Between the two free wheels of each snake robot module the bare axle needs a cover that turns with the right wheel and never touches the left one, which runs at its own speed in bends. From the middle of the pair, each acetal hub has a spigot 17.1 mm across from 6 to 11 mm and then a shoulder of 22 mm, with only a 12 mm neck further in; the wheels can come 0.2 mm closer together than that. The axle lies 13 mm above a tiled indoor floor with 2 mm steps, the cover carries no load but its own weight, and 18 are needed a year.

A tube does this job, and its two ends need different bores. I turn it from 6061 tube, 20 mm outside, which leaves 3 mm to the floor and clears the 2 mm steps.

The right end is bored to 17 mm. That is a 0.1 mm press on the 17.1 mm spigot, with a 0.3 mm lead-in so that the edge doesn't shave the acetal. The drum goes on until it meets the shoulder, and needs no screw or glue.

The left end is relieved to 17.8 mm over 6 mm. The other spigot turns inside it with 0.35 mm all round. The tube is 21.5 mm long, so it ends 0.5 mm short of the left shoulder, and 0.3 mm remains when the wheels close up.

The wall is 1.5 mm, and 1.1 mm at the relief, which is ample for a cover.

The model, in CadQuery:

```python
"""Drum."""

import cadquery as cq

LEAD_IN = 0.3
DRUM_D, DRUM_BORE, DRUM_L = 20, 17, 22
DRUM_RELIEF_D, DRUM_RELIEF_L, DRUM_GAP = 17.8, 6, 0.5  # the drum runs clear of the left hub

drum = (
    cq.Workplane("XY", origin=(0, 0, DRUM_GAP - DRUM_L / 2))
    .circle(DRUM_D / 2)
    .extrude(DRUM_L - DRUM_GAP)
    .faces(">Z")
    .workplane()
    .cskHole(DRUM_BORE, DRUM_BORE + 2 * LEAD_IN, 90)
    .faces("<Z")
    .workplane()
    .hole(DRUM_RELIEF_D, DRUM_RELIEF_L)
)

result = drum
```
